A swivelling front caster carries the nose of a floor robot. Its plastic fork needs a pivot that turns in the chassis. Datum: the fork's lower face, on the swivel axis, z up; mm.

- Fork: bore 3.96, from z 0 to 5. The pivot must stay fast in it.
- Chassis: plain bore 4.2, from z 5 to 17, in which the pivot turns. The fork's top bears on the chassis and takes the vertical load.
- Retention above the chassis by a standard E-clip for a 3.2 groove, 0.6 thick.
- A roller of 22 diameter turns below, its axis at z −13 and 6 behind the swivel axis.
- Worst side load: 31 N at the roller's axis, when both wheels push the caster against an edge.
- Damp floors.
- 50,000 a year.

The side load bends the pivot most where fork and chassis meet, 18 mm above the roller's axis. A 4 mm steel shank sees 31 × 18/6.3 = 89 MPa there, which mild steel carries easily.

Turning it from 7 mm bar would cut most of the metal away. Heading it from wire wastes almost none: the head uses only about one diameter of wire length. The clip's groove and a knurl for the fork are then rolled, and the stem is zinc plated against damp.

The head is 7 mm across and 1.3 mm thick. It bears on the fork from below and stays about 1 mm clear of the roller. The groove starts at z 17.4, so the stem has about 0.4 mm of end play over the chassis. It is 0.65 mm wide for the 0.6 mm clip, with 1.75 mm of shank above it. The tip is chamfered to find the bores.

The part in build123d (millimetres):

```python
"""Caster stem. z = 0 is the top of the head's bearing face; knurled into the fork."""

import math
from build123d import *

FORK_Z = 24
STEM_D, STEM_HEAD, STEM_TOP, STEM_GROOVE = 4, (7, 1.3), 43.8, (3.2, 41.4, 42.05)


def outline(points, r=0, corners=None):
    """A sketch through the points, with all corners or those numbered rounded to r."""
    anticlockwise = sum(a[0] * b[1] - a[1] * b[0] for a, b in zip(points, points[1:] + points[:1])) > 0
    sketch = Face(Wire.make_polygon(points if anticlockwise else points[::-1]))
    if r:
        chosen = points if corners is None else [points[k] for k in corners]
        sketch = sketch.fillet_2d(r, [v for v in sketch.vertices() if any(math.dist((v.X, v.Y), p) < 1e-6 for p in chosen)])
    return sketch


def turned(profile, r=0, corners=None):
    """A profile in (radius, z) revolved about z."""
    return Solid.revolve(outline(profile, r, corners).moved(Plane.XZ.location), 360, Axis.Z)


r, (head, high), (groove, low, up), top = STEM_D / 2, STEM_HEAD, STEM_GROOVE, STEM_TOP - FORK_Z
low, up = low - FORK_Z, up - FORK_Z
with BuildPart() as part:
    add(turned([(0, -high), (head / 2 - 0.3, -high), (head / 2, 0.3 - high), (head / 2, 0), (r, 0), (r, low), (groove / 2, low), (groove / 2, up), (r, up), (r, top - 0.4), (r - 0.4, top), (0, top)]))

result = part.part
```
